- Stops water creeping between a mower's cutter motor and the plastic cup it stands in. Water arrives from below, through the screw holes and round the motor's 18 mm pilot, which stands in an 18.2 mm hole in the middle of the cup's floor.
- Motor face: flat, 52 mm in diameter.
- Cup: a ring-shaped recess in the flat seat under that face, 0.8 mm deep, from 19.2 to 25.8 mm radius.
- Four M4 screws on a 32 mm circle, in 4.4 mm holes, pull the motor hard onto the seat. The seat must stay plastic on metal there, so that the screws keep their tension.
- Up to 80 °C at the motor face; hose water, grass sap, constant vibration.
- 50,000 a year.

A flat ring is enough, because the recess sets the squeeze and the screws clamp on the bare seat inside it. EPDM stands water and 80 °C.

The ring is 1 mm thick in a 0.8 mm recess, so it is squeezed by 20% however hard the screws are pulled. It runs from 19.5 to 23 mm radius, outside the screw holes, which end at 18.2 mm.

Rubber changes shape but hardly volume, so the ring must not fill its recess. Its section fills (23² − 19.5²) × 1 / ((25.8² − 19.2²) × 0.8) = 63%, and the free space lies on the outside, where it can spread. A ring as wide as the recess would hold the motor off its seat.

With plain edges and one thickness, it is cut from sheet on a steel-rule die, with no mould to pay for.

The model, in CadQuery:

```python
"""Motor gasket. Lies outside the motor's screws, which clamp on the bare seat."""

import cadquery as cq

MOTOR_GASKET_R = (19.5, 23)
MOTOR_GASKET_T = 1

result = (
    cq.Workplane("XY")
    .circle(MOTOR_GASKET_R[1])
    .circle(MOTOR_GASKET_R[0])
    .extrude(MOTOR_GASKET_T)
)
```
